Inside a robot's housing one plate carries the electronics, about 1.5 kg. Datum: middle of its front face; x along, y up, z to the rear, where all parts sit and all screws go in. Sizes in mm.

- Opening: 400 between posts, 200 high. The posts' slots take M5 nuts at z 18, y −60 and 41.
- Three motor drivers, M4: x −150, −112, −74, each at y −78 and 10.
- Circuit card on M3 standoffs: x −45, 50, 145, y 43 and 91.
- Power supply on a flat carrier, M4: (−12.5, −88.5), (127.5, −88.5), (171.5, 3.5). Four screw heads, 8 across and 3.1 high, stand out of the carrier toward the plate at x −17.5 and 132.5, y −49.5 and 0.5.
- Cables pass at (−62, 84), in a grommet made for a 12 mm hole, and through the post at the −x end at y 26, z 18, in a sleeve 7.6 across with a 15 mm collar that rests on the plate.
- The front is out of reach once fitted.
- Dry, indoors. 200 a year.

Nobody can hold a nut in front of this plate, so every thread must be fixed in it. I use 1.21 mm galvanised sheet, cut by laser and folded. It is hidden, so zinc is finish enough, and it takes pressed-in nuts and standoffs well.

Nine 5.4 mm holes take M4 clinch nuts for the drivers and the supply's carrier. Six 4.2 mm holes take the card's standoffs.

The carrier must lie flat, but four screw heads stand out of it. Four 12 mm holes let them through with 2 mm to spare all round.

A 28 mm flange at each end reaches past the post's slot line at 18 mm, and its 6 mm holes leave play for the M5 screws. The plate is 196 mm high, which leaves 4 mm in the opening. Over the flanges it is 399 mm long: at 400 mm, just as long as the opening, a plate folded slightly too long would jam between the posts. That leaves 0.5 mm at each end, and the M5 screws draw the flanges out to the posts. Two more 12 mm holes, one of them in the end flange, pass the cables.

CAD program (FreeCAD, mm):

```python
"""Electronics plate."""

import FreeCAD as App
import Part
from FreeCAD import Vector

UP = Vector(0, 0, 1)
REAR = Vector(1, 0, 0)
BOTH = (-1, 1)


def grid(along, across):
    return [Vector(a * along / 2, b * across / 2, 0) for a in BOTH for b in BOTH]


CLEARANCE = {3: 3.4, 4: 4.5, 5: 5.5, 8: 9}
CLINCH = {3: 4.2, 4: 5.4}  # hole
SHEET, BEND = 1.21, 1.3  # 18 gauge and its inside radius
TABLE_Z = 50
HOUSING_L = 460
CELL = 30
UPRIGHT_H = 200
INNER_L = HOUSING_L - 2 * CELL
SLOT_X = [CELL * (k + 0.5) for k in range(4)]
PANEL_Z = TABLE_Z + UPRIGHT_H / 2
CABLE_HOLE_Z = 176
DECK_X, DECK_H, DECK_FLANGE, DECK_HOLE, DECK_HOLE_AT = 27, 196, 28, 12, (-62, 84)
DECK_L = INNER_L - 1  # goes in between the posts even if folded slightly too long
CARD_HOLES = [(x, side * 24) for x in (-95, 0, 95) for side in BOTH]
DRIVER_HOLES = 88
SUPPLY_AT = Vector(57.5, -24.5, 0)
DRIVERS_AT = [Vector(-150 + 38 * k, -34, 0) for k in range(3)]
CARD_AT = Vector(50, 67, 0)


def in_wall(side, z):
    """A place on the outside of a folded wall, at height z in the housing."""
    return Vector(side * DECK_L / 2, z - PANEL_Z, SLOT_X[1] - DECK_X)


SUPPLY_SCREWS = [SUPPLY_AT + p for p in grid(150, 50)]
CARRIER_SCREWS = [SUPPLY_AT + Vector(x, y, 0) for x, y in ((-70, -64), (70, -64), (114, 28))]
DRIVER_SCREWS = [p + Vector(0, side * DRIVER_HOLES / 2, 0) for p in DRIVERS_AT for side in BOTH]
CARD_SCREWS = [CARD_AT + Vector(x, y, 0) for x, y in CARD_HOLES]
DECK_SCREWS = [in_wall(side, z) for side in BOTH for z in (90, 191)]


def block(length, width, height, z, radius):
    """A box centred in x and y that stands on z, its lower edges along y rounded."""
    box = Part.makeBox(length, width, height, Vector(-length / 2, -width / 2, z))
    edges = [e for e in box.Edges
             if abs(e.CenterOfMass.z - z) < 0.001 and abs(e.CenterOfMass.x) > 1]
    return box.makeFillet(radius, edges)


def tray(length, width, wall):
    """Sheet with its outside on z = 0, and walls of the given height folded up at +x and -x."""
    outside = block(length, width, wall, 0, BEND + SHEET)
    inside = block(length - 2 * SHEET, width + 2, wall, SHEET, BEND)
    return outside.cut(inside)


def drill(places, d, way=UP):
    """Cutters through the sheet at places on its outside."""
    return [Part.makeCylinder(d / 2, 4 * SHEET, p - way * (2 * SHEET), way) for p in places]


holes = drill(DECK_SCREWS, CLEARANCE[5] + 0.5, REAR)
holes += drill(SUPPLY_SCREWS, DECK_HOLE)  # room for the heads
holes += drill(CARRIER_SCREWS, CLINCH[4])
holes += drill(DRIVER_SCREWS, CLINCH[4])
holes += drill(CARD_SCREWS, CLINCH[3])
holes += drill([in_wall(-1, CABLE_HOLE_Z)], DECK_HOLE, REAR)
holes += drill([Vector(*DECK_HOLE_AT, 0)], DECK_HOLE)

plate = tray(DECK_L, DECK_H, DECK_FLANGE).cut(Part.makeCompound(holes))

result = plate
Part.show(result)
```
